The white cover of a treatment machine is a sphere of 1,305 mm outside radius, split into fields between ribs and dark hoops. This panel fills one of them. Seen from the sphere's centre, the ribs stand on meridians 45 degrees apart; they are 40 mm wide, and each is shared with the next panel. The hoops are 50 mm wide, centred at latitudes 36.8 and 46.9 degrees. The ribs' outer faces lie at a radius of 1,303.6. Air must pass through at least 30% of the panel, but no opening may be wider than 15 mm. It carries only its own weight and a leaning hand, is wiped down daily, and comes off for service. We have a turret punch and need 75 a year.

Seventy-five panels a year don't pay for a perforating tool, but a turret punch makes any pattern with one small square punch. So the panel is perforated flat, then stretched over a spherical form, trimmed and powder-coated. 5052-H32 at 1.21 mm is soft enough to stretch and stiff once it is domed.

The holes are 12 mm squares in nine rows of 37. Rows are 18 mm apart; along a row the pitch runs from about 18.7 mm at the narrow edge to 20.6 at the wide one, because the columns follow the meridians. That opens about 36%.

About 10 mm stays plain along the hoops. At both ends the holes stop just short of the ribs, so none opens on to metal. Gaps of 1.5 mm to the hoops and between neighbours take up forming errors. Four holes of 4.5 mm near the corners take button-head screws into the ribs, from outside, for service.

The part in CadQuery (millimetres):

```python
"""Panel D."""

from math import cos, degrees, radians, sin
import cadquery as cq

THREADS = {3: (0.5, 2.5, 3.4, 6.5, 5.5, 2.5), 4: (0.7, 3.3, 4.5, 8, 7, 3), 5: (0.8, 4.2, 5.5, 10, 8.5, 4),
           6: (1, 5, 6.6, 11, 10, 5), 8: (1.25, 6.8, 9, 15, 13, 6), 10: (1.5, 8.5, 11, 18, 16, 8),
           12: (1.75, 10.2, 13.5, 20, 18, 10), 16: (2, 14, 17.5, 26, 24, 14), 20: (2.5, 17.5, 22, 33, 30, 17)}
COVER_R, PANEL_THICK = 1305, 1.21
COVER_BACK, HOOP_LATITUDES, COVER_FRONT = -3.6, (10.2, 24.2, 36.8, 46.9), 53.6
GORE, PANEL_GAP = 45, 1.5
HOOP_WIDTH = 50
HOOP_HALF = degrees((HOOP_WIDTH / 2 + PANEL_GAP) / COVER_R)
BANDS = list(zip((COVER_BACK, *[a + HOOP_HALF for a in HOOP_LATITUDES]), (*[a - HOOP_HALF for a in HOOP_LATITUDES], COVER_FRONT)))
MESH_HOLE, MESH_PITCH, MESH_MARGIN = 12, 18, 5                      # square holes; the least plain rim along a hoop
PANEL_SCREW = (11, 22)                                              # from the seam and from the band's edge
COVER_RIB_WIDTH = 40
SIDES = (1, -1)


def on_sphere(longitude, latitude, r):
    return (cq.Location((0, 0, 0), (0, 0, 1), longitude)
            * cq.Location((0, 0, 0), (0, 1, 0), 90 - latitude)
            * cq.Location((0, 0, r)))


def off_seam(latitude, distance):
    return degrees(distance / (COVER_R * cos(radians(latitude))))


def band_frame(band):
    return on_sphere(0, sum(BANDS[band]) / 2, 0)


def panel_screws(band, side):
    low, high = BANDS[band]
    latitudes = (low + degrees(PANEL_SCREW[1] / COVER_R), high - degrees(1.2 * PANEL_SCREW[1] / COVER_R))
    return [on_sphere(side * (GORE / 2 - off_seam(a, PANEL_SCREW[0])), a, COVER_R) for a in latitudes]


def mesh_step(band):
    """The angle from hole to hole in a row, and how many such steps lie between a panel's ribs."""
    high = BANDS[band][1]
    span = GORE - 2 * off_seam(high, (COVER_RIB_WIDTH + MESH_HOLE - MESH_PITCH) / 2)
    count = int(span / off_seam(high, MESH_PITCH))
    return span / count, count


def perforations(band):
    """The latitudes of the rows of holes along the parallels of a panel."""
    low, high = BANDS[band]
    rise = degrees(MESH_PITCH / COVER_R)
    rows = int((high - low - degrees((2 * MESH_MARGIN + MESH_HOLE) / COVER_R)) / rise) + 1
    return [(low + high) / 2 + rise * (k - (rows - 1) / 2) for k in range(rows)]


def panel_seam(band, side):
    """What is trimmed off one of a panel's two ends, along the press's stroke."""
    (low, high), frame = BANDS[band], band_frame(band)
    half = GORE / 2 - off_seam((low + high) / 2, PANEL_GAP / 2)
    seam = [(frame.inverse * on_sphere(side * half, a, COVER_R - PANEL_THICK)).toTuple()[0][:2]
            for a in (low - 1, (low + high) / 2, high + 1)]
    return (
        cq.Workplane(cq.Plane(frame))
        .workplane(offset=0.9 * COVER_R)
        .moveTo(*seam[0])
        .spline(seam[1:], includeCurrent=True)
        .lineTo(seam[2][0], seam[2][1] + side * 30)
        .lineTo(seam[0][0], seam[0][1] + side * 30)
        .close()
        .extrude(0.1 * COVER_R)
    )


def sector(band, start, arc):
    """A plain piece of the band's sphere, from longitude start on through arc."""
    low, high = BANDS[band]
    inner, outer = [[(r * cos(radians(a)), r * sin(radians(a))) for a in (low, (low + high) / 2, high)]
                    for r in (COVER_R - PANEL_THICK, COVER_R)]
    return (
        cq.Workplane("XZ")
        .moveTo(*inner[0])
        .threePointArc(inner[1], inner[2])
        .lineTo(*outer[2])
        .threePointArc(outer[1], outer[0])
        .close()
        .revolve(arc, (0, 0, 0), (0, 1, 0))
        .rotate((0, 0, 0), (0, 0, 1), start)
    )


def mesh_column(band):
    """One column of a panel's pattern, with its holes along longitude 0."""
    step = mesh_step(band)[0]
    column = sector(band, -step / 2, step)
    for latitude in perforations(band):
        square = cq.Workplane(cq.Plane(on_sphere(0, latitude, COVER_R))).box(MESH_HOLE, MESH_HOLE, 4 * PANEL_THICK)
        column = column.cut(square)
    return column


def panel_end(band, side):
    """One of the two plain ends of a panel, trimmed and drilled."""
    step, count = mesh_step(band)
    first, end = -count * step / 2, (GORE - count * step) / 2 + 0.2
    plain = sector(band, -first if side > 0 else first - end, end).cut(panel_seam(band, side))
    for at in panel_screws(band, side):
        plain = plain.cut(cq.Workplane(cq.Plane(at)).workplane(offset=-4).circle(THREADS[4][2] / 2).extrude(6))
    return plain


def panel(band):
    """A piece of the cover's sphere, with z through its middle: a pattern of columns of holes between two plain ends."""
    step, count = mesh_step(band)
    column = mesh_column(band).val()
    columns = cq.Workplane().newObject(
        [column.moved(cq.Location((0, 0, 0), (0, 0, 1), (k - (count - 1) / 2) * step)) for k in range(count)]
    )
    left, right = [panel_end(band, side) for side in SIDES]
    return (
        left.union(right)
        .union(columns, clean=False, glue=True)
        .rotate((0, 0, 0), (0, 1, 0), sum(BANDS[band]) / 2 - 90)
    )


def make_panel_d():
    return panel(3)


result = make_panel_d()
```
